A loose roller on a toy robot must stay in its place along a fixed cross axle, 4.7 mm over the tips with 1.8 mm arms. Measured from the roller's middle, its end faces lie at 9.9 mm and have a 5.1 mm bore in a 7.7 mm hub; on one side the axle ends at 13.6 mm, its tips bevelled over the last 0.6 mm. Track plates pass 8.5 mm from the axis. One stop is wanted at each end, pushed on and pulled off by a child's fingers. It should resist the robot's weight of 3.7 N along the axle when the toy lies on its side. With two rollers in each toy, that makes 200,000 stops a year.

Only 3.7 mm of axle stands out beyond the roller, so the stop has to be short: 3.8 mm. Set 0.2 mm off the roller's face, it still has 3.5 mm of axle inside it. The bevel takes 0.6 mm of that, which leaves 2.9 mm to grip.

That short length has to do all the gripping. A drafted hole would hold only at its tightest point, so I make the cross hole straight from end to end. It is tight by 0.04 mm on two of the axle's tips and free on the other two, so that the wall can spring.

The ends are 7.4 mm across. They cover the roller's bore well and stay clear of the track plates. Between them runs a 6.6 mm waist. The piece is the same both ways round, so a child cannot fit it wrongly. It is moulded in ABS; its hold against 3.7 N is to be tested.

The part in CadQuery (millimetres):

```python
"""Half bush. Short as it is, it grips the axle all along, as far as the bevel at the axle's end. The axle runs along z; the origin is the bush's own middle, 12 mm from the roller's."""

import cadquery as cq

M = 8  # one module of the grid
BEAM_W, BEAM_T = 7.4, 7.8
HOLE = 4.9
PLAY, GRIP = 0.2, 0.04  # of what turns and of what is pushed together; for the cross grips, the moulds are matched to 0.01 a piece
AXLE_D = HOLE - PLAY
CROSS_D, CROSS_FREE, CROSS_ARM = AXLE_D - GRIP, AXLE_D + GRIP, 1.84  # a cross hole is oval, so that its wall springs: 10 to 20 N push an axle in


def cross_hole(length=M):
    """A straight cross hole along z: it grips the axle along y, and is clear of it along x."""
    free = cq.Workplane("XY").box(M, CROSS_ARM, length).intersect(
        cq.Workplane("XY").cylinder(length, CROSS_FREE / 2)
    )
    grip = cq.Workplane("XY").box(CROSS_ARM, M, length).intersect(
        cq.Workplane("XY").cylinder(length, CROSS_D / 2)
    )
    return free.union(grip)


length = BEAM_T - M / 2

piece = (
    cq.Workplane("XZ")
    .polyline([
        (0, 0),
        (3.3, 0),
        (3.35, length / 2 - 1.4),
        (BEAM_W / 2, length / 2 - 1),
        (BEAM_W / 2, length / 2),
        (0, length / 2),
    ])
    .close()
    .revolve(360, (0, 0), (0, 1))
    .mirror("XY", union=True)
    .cut(cross_hole())
)

result = piece
```
